- Finger dial for fine aiming on a motorised surveying instrument. It turns a small rotary encoder, endlessly, with light clicks.
- Datum: the face that the encoder's body is mounted against; outward is positive.
- Encoder shaft: 6 mm across, ending at 15 mm, with a flat from 8 mm on that leaves 4.5 mm. Its threadless bush, 7 mm across, ends at 5 mm.
- The cover has a round recess, 40 mm across at its floor, which lies at 6 mm. The dial must not rub in it.
- A second dial sits 56 mm away.
- The carrying case allows 15 mm above the recess floor.
- Used with wet gloves; knocked in transport; -20 to +50 °C.
- It should go on without screws. 6,000 a year.

Wet gloves ask for a large, rough rim, and the recess allows just under 40 mm. The dial is 39.3 mm across its 30 ridges, which run up its side and over the shoulder. They follow the direction of draw, so a plain two-part mould forms them. PC-ABS takes knocks and suits this volume.

It stands 12.6 mm high and starts 0.4 mm above the recess floor, so it doesn't rub.

Underneath it is hollow, with a hub of about 10 mm round the shaft. This avoids a solid lump that would sink as it cools.

The hub is pressed on. Its mouth is 6.04 mm wide and guides the shaft; the last 2.9 mm narrows to 5.94 mm and has a flat, which carries the turning force. A small rib on that flat is crushed as the dial goes on and takes up the remaining play.

The part in build123d (millimetres):

```python
"""Jog dial. Its open underside is at z = 0, which lies 6.4 mm outward of the encoder's mounting face; +z points outward."""

import math
from build123d import *

Y = Vector(0, 1, 0)
Z = Vector(0, 0, 1)


def rise(run, angle):
    return run * math.tan(math.radians(angle))


def corners(u, v, centre=(0, 0)):
    return [(centre[0] + a * u, centre[1] + b * v) for a, b in ((-1, -1), (1, -1), (1, 1), (-1, 1))]


def oblong(w, h, r, centre=(0, 0)):
    return [(*p, r) for p in corners(w / 2, h / 2, centre)]


def outline(points, inset=0):
    """A closed wire through corners (u, v, radius), with every side moved in by inset."""
    spots = [Vector(u, v) for u, v, _ in points]
    sense = math.copysign(1, sum(a.cross(b).Z for a, b in zip(spots, spots[1:] + spots[:1])))
    arcs = []
    for k, (spot, (_, _, r)) in enumerate(zip(spots, points)):
        into, onward = (spot - spots[k - 1]).normalized(), (spots[(k + 1) % len(spots)] - spot).normalized()
        turn = math.atan2(into.cross(onward).Z, into.dot(onward))
        left = Z.cross(into + onward).normalized()
        spot += left * (sense * inset / math.cos(turn / 2))
        r = r and max(r - inset * math.copysign(1, turn * sense), 0.3)
        back = r * math.tan(abs(turn) / 2)
        arcs.append((spot - into * back, spot + left * math.copysign(r / math.cos(turn / 2) - r, turn), spot + onward * back, r))
    edges = []
    for (start, middle, end, r), following in zip(arcs, arcs[1:] + arcs[:1]):
        if r:
            edges.append(Edge.make_three_point_arc(start, middle, end))
        edges.append(Edge.make_line(end, following[0]))
    return Wire(edges)


def tapered(points, plane, *stations, way=None):
    """An outline drawn on a plane and pulled through stations (distance, inset): an extrusion with draft."""
    way = way or plane.z_dir
    return Solid.make_loft([Pos(way * far) * (plane * outline(points, inset)) for far, inset in stations], ruled=True)


def drafted(points, plane, start, end, angle, inset=0, way=None):
    return tapered(points, plane, (start, inset), (end, inset + rise(abs(end - start), angle)), way=way)


def along_y(points, start, end, angle=0, inset=0):
    return drafted(points, Plane.XZ, start, end, angle, inset, way=Y)


def along_z(points, start, end, angle=0, inset=0):
    return drafted(points, Plane.XY, start, end, angle, inset)


def peg(start, way, d, length, angle=0):
    """A round boss or pin, d across at its start, that narrows by the draft angle (or widens, if that is negative)."""
    plane = Plane(start, z_dir=way)
    return Solid.make_cone(d / 2, d / 2 - rise(length, angle), length, plane) if angle else Solid.make_cylinder(d / 2, length, plane)


def brick(x, y, z):
    low, high = Vector(min(x), min(y), min(z)), Vector(max(x), max(y), max(z))
    return Solid.make_box(*(high - low), Plane(low))


def cut(*tools):
    add(list(tools), mode=Mode.SUBTRACT)


DIAL_D = 39
DIAL_LONG = 12.6

r, shoulder = DIAL_D / 2, 7.5
hub = [(0, 1.5, 0), (4.8, 1.5, 0), (4.9, DIAL_LONG - 3.5, 1.4)]
with BuildPart() as dial:
    with BuildSketch(Plane.XZ):
        with BuildLine():
            Polyline((0, 0), (r, 0), (r - 0.5, shoulder), (r - 2.5, DIAL_LONG - 2.2), (r - 7.5, DIAL_LONG - 1.2))
            TangentArc((0, DIAL_LONG), (r - 7.5, DIAL_LONG - 1.2), tangent=(1, 0))
            Line((0, DIAL_LONG), (0, 0))
        make_face()
        add(Face(outline([*hub, (r - 6.5, DIAL_LONG - 4, 3), (r - 3.2, shoulder - 1, 3), (r - 2.7, 0, 0), (0, 0, 0)])), mode=Mode.SUBTRACT)
    revolve(axis=Axis.Z)
    rib = [(r - 7.2, DIAL_LONG - 2, 0), (r - 2, shoulder - 1, 0), (r - 1.4, 0, 0), (r + 0.15, 0, 0), (r - 0.1, shoulder + 0.4, 0), (r - 2.1, DIAL_LONG - 1.4, 0), (r - 6.8, DIAL_LONG - 0.5, 0)]
    rib = along_y(rib, -1, 1) & along_z(oblong(50, 1.6, 0), -1, DIAL_LONG, 1)
    add([Rot(Z=12 * k) * rib for k in range(30)])
    cut(peg(Z * 1, Z, 6.04, 4.7, 0.6), peg(Z * 5.7, Z, 5.94, 2.9) - brick((-4, 4), (1.47, 4), (1, 9)))  # on the encoder's flat
    add(brick((-0.4, 0.4), (1.25, 1.6), (6, 8.8)))  # a rib that the flat crushes

result = dial.part
```
